- In a control box, two small diaphragm pumps lie side by side in a saddle. This part holds them there and keeps their buzz from reaching the frame.
- Datum: the middle of the saddle's flat face.
- Pump bodies are 24.4 mm across, their axes in that face, 18 mm either side of the datum. Each wears a silicone sleeve 2 mm thick and 16 mm long.
- The saddle is 16 mm wide, with half-round seats 27.8 mm across. It has 2.3 mm holes, 9 mm deep, at the datum and 36 mm either side.
- A circuit board stands 21 mm in front of the face.
- Each pump weighs 62 g and runs for hours; the air in the box is warm.
- 100 a year.

The clamp mirrors the saddle: two half-round seats 27.8 mm across. A sleeved pump measures 28.4 mm, so with the clamp screwed home the silicone is squeezed by 0.3 mm all round. The faces meet, which makes the squeeze the same each time, however hard the screws are turned. No rigid part touches a pump.

Between the seats only 8.2 mm of material is left at the face. A head's 6.2 mm counterbore there would leave 1 mm on each side, so the heads sit 8 mm further out, where the web has widened to 13 mm. Tapping screws of 2.9 x 16 mm then enter the saddle by 8 mm.

Over each pump the wall is 3.6 mm thick, which makes the clamp 17.5 mm deep and leaves a gap to the circuit board. It is 80 mm long and 16 mm wide, like the sleeves. Printed in PETG on its side, its layers follow the arches, so the screws' pull does not part them.

CAD program (CadQuery, mm):

```python
"""Pump clamp. Screwed home on the saddle, it squeezes both pumps' sleeves"""

import cadquery as cq

AIR_Z = (58, 94)
PUMP_CAN = 24.4
PUMP_CLAMP_W = 16
SLEEVE_WALL, SLEEVE_SQUEEZE = 2, 0.3  # each pump hangs in a silicone sleeve
SADDLE_D = PUMP_CAN + 2 * (SLEEVE_WALL - SLEEVE_SQUEEZE)
PUMP_SCREWS = (AIR_Z[0] - 18, sum(AIR_Z) / 2, AIR_Z[1] + 18)
CLEAR = {2.2: 2.4, 2.5: 2.9, 2.9: 3.2, 3: 3.4, 5: 5.5}

middle, deep = PUMP_SCREWS[1], SADDLE_D / 2 + 3.6
clamp = (
    cq.Workplane("XY", origin=(-deep, 0, 0))
    .box(deep, PUMP_CLAMP_W, PUMP_SCREWS[-1] - PUMP_SCREWS[0] + 2 * 4, centered=(False, True, True))
    .faces("<Y")
    .workplane(origin=(0, 0, 0))
    .pushPoints([(0, z - middle) for z in AIR_Z])
    .hole(SADDLE_D)
    .faces("<X")
    .workplane(origin=(0, 0, 0))
    .pushPoints([(0, z - middle) for z in PUMP_SCREWS])
    .cboreHole(CLEAR[2.9], 6.2, deep - 8)
)

result = clamp
```
